- Two of these close the cable openings in a robot's hollow lower arm. Each holds the end fitting of a moving conduit.
- From the opening's centre: opening 66 × 42; M5 threads, 9 deep, at (±41, ±28); flat machined pad about 100 × 74.
- Conduit fitting: plastic, M36 × 1.5, thread 9 long, 41 across flats, screwed in from outside on the centre.
- The conduit flexes with every move of the joint and tugs lightly at the fitting.
- The part must be earthed through the arm, whose pad is bare metal.
- Welding dust, indoors.
- 400 a year.

The fitting needs a thread, and the arm needs a cover over its opening. One flat plate gives both and saves a locknut.

Mild steel of 4.76 mm, a stock sheet, gives the M36 × 1.5 thread about three turns. That is enough for a plastic fitting under light pull. The fitting's end stands about 4 mm into the opening, which is wider than the thread.

The outline is 96 × 70 with corners of radius 7, just inside the pad. Each 5.5 screw hole keeps 4.25 of metal to the edge. Outline and holes are laser cut, and the thread is tapped afterwards in a jig. The plate is powder coated except underneath, where bare steel on the bare pad earths it, and in the thread, which is plugged so that the coat does not jam the fitting.

The model, in FreeCAD:

```python
"""Gland plate."""

import FreeCAD as App
import Part
from FreeCAD import Vector

CLEARANCE = {3: 3.4, 4: 4.5, 5: 5.5, 6: 6.6, 8: 9, 10: 11, 12: 13.5, 14: 15.5}
CONDUIT_THREAD = 36


def grid(us, vs):
    return [(u, v) for u in us for v in vs]


def rod(d, start, end, spot=(0, 0)):
    return Part.makeCylinder(d / 2, end - start, Vector(*spot, start))


WINDOW_SPOTS = grid((-41, 41), (-28, 28))
THICK = 4.76

piece = Part.makeBox(96, 70, THICK, Vector(-48, -35, 0))
piece = piece.makeFillet(7, [e for e in piece.Edges if e.BoundBox.ZLength > THICK / 2])

windows = [rod(CLEARANCE[5], -1, THICK + 1, spot) for spot in WINDOW_SPOTS]
conduit = rod(CONDUIT_THREAD, -1, THICK + 1)

result = piece.cut(windows + [conduit])
Part.show(result)
```
